- Carries a thin gear wheel and passes its torque on to the next wheel in a servo.
- Datum: the face of the brass bush on which it turns, z up.
- Turns on a fixed, hardened pin of 2.17 mm, at up to 4,000 rpm, greased.
- Carried wheel: aluminium, 0.8 mm thick, from z 0.1 to 0.9. Its hole will be cut to match this part.
- Driven wheel: 49 teeth, module 0.3, 20 degrees, profile shift -0.4, axis 9.15 mm away, teeth from z 1.15 to 2.65.
- A steel gear, 6.9 mm across, rests on top and turns more slowly. It overhangs the driven wheel and must stay 0.2 mm or more above it.
- Torque at stall: 0.107 N m.
- One per servo, 20,000 servos a year.

This part is gear and plain bearing at once. At 4,000 rpm its bore slides on the pin at 0.46 m/s, so it is phosphor bronze, reamed to 2.23 mm.

The 9.15 mm centres leave 12 teeth of module 0.3 beside the wheel's 49. A shift of +0.4 balances the wheel's and keeps the roots thick, with 0.43 mm of wall over the bore.

The teeth are hobbed through the whole length. Over the first 0.9 mm they are turned down from 4.44 to 3.9 mm. That stub keys into the wheel's toothed hole, so torque passes by shape, and the step locates the wheel. The stub stands 0.1 mm out below and runs on the bush, which keeps the wheel off it.

On top is a smooth nose, 3 mm across and 0.25 mm high, which brings the length to 2.95 mm. It carries the steel gear 0.3 mm above the driven wheel; without it only 0.05 mm would be left.

The part in CadQuery (millimetres):

```python
"""First pinion."""

import math
import cadquery as cq

# the second stage's teeth
MODULE = 0.3
PINION_TEETH = 12
PINION_SHIFT = 0.4
PRESSURE_ANGLE = 20
PINION_THINNER = 0.02  # the pinion's teeth are thinned by this, for backlash
BRONZE_BORE = 2.23
EDGE, PROUD = 0.1, 0.1  # broken edges; a stub stands out of its wheel as the thrust face
WHEEL_1_T = 0.8
PINION_1_L = 2.95
PINION_1_NOSE = 0.25
STUB_1_D = 3.9
NOSE_D = 3


def polar(radius, degrees):
    return (radius * math.cos(math.radians(degrees)), radius * math.sin(math.radians(degrees)))


def gear_outline(module, teeth, shift, angle, thinner):
    """Involute teeth, one of them on +X. They run a little past their tips, which the blank sets."""
    pitch, alpha = module * teeth / 2, math.radians(angle)
    base, root, tip = pitch * math.cos(alpha), pitch + module * (shift - 1.25), pitch + module * (shift + 1.03)
    thick = module * (math.pi / 2 + 2 * shift * math.tan(alpha)) - thinner

    def half(r):
        roll = math.acos(min(base / r, 1))
        return math.degrees(thick / (2 * pitch) + math.tan(alpha) - alpha - math.tan(roll) + roll)

    foot = base if base > root + EDGE else root
    middle, step = (foot + tip) / 2, 360 / teeth
    outline = cq.Workplane("XY").moveTo(*polar(root, half(root) - step))
    for k in range(teeth):
        mid = k * step
        outline = outline.lineTo(*polar(root, mid - half(root)))
        if foot > root:
            outline = outline.lineTo(*polar(foot, mid - half(foot)))
        outline = (
            outline.threePointArc(polar(middle, mid - half(middle)), polar(tip, mid - half(tip)))
            .lineTo(*polar(tip, mid + half(tip)))
            .threePointArc(polar(middle, mid + half(middle)), polar(foot, mid + half(foot)))
        )
        if foot > root:
            outline = outline.lineTo(*polar(root, mid + half(root)))
    return outline.close()


def turned(profile):
    """A blank from its half section, given as (diameter, height)."""
    return (
        cq.Workplane("XZ")
        .polyline([(d / 2, z) for d, z in profile])
        .close()
        .revolve(360, (0, 0, 0), (0, 1, 0))
    )


def bored(outside, bore, lead=EDGE):
    """The half section of a blank with that outside, listed from z = 0 up, and a through bore with a lead-in at each end."""
    length = outside[-1][1]
    return [*outside, (bore + 2 * lead, length), (bore, length - lead), (bore, lead), (bore + 2 * lead, 0)]


def stubbed(stub_d, stub_l, tip, length):
    return [(stub_d - 2 * EDGE, 0), (stub_d, EDGE), (stub_d, stub_l), (tip, stub_l), (tip, length - EDGE), (tip - 2 * EDGE, length)]


PINION_TIP = MODULE * (PINION_TEETH + 2 + 2 * PINION_SHIFT)
FIRST_PINION_BLANK = [
    *stubbed(STUB_1_D, PROUD + WHEEL_1_T, PINION_TIP, PINION_1_L - PINION_1_NOSE),
    (NOSE_D, PINION_1_L - PINION_1_NOSE),
    (NOSE_D, PINION_1_L),
]

teeth = gear_outline(MODULE, PINION_TEETH, PINION_SHIFT, PRESSURE_ANGLE, PINION_THINNER).extrude(PINION_1_L)
result = turned(bored(FIRST_PINION_BLANK, BRONZE_BORE)).intersect(teeth, clean=True)
```
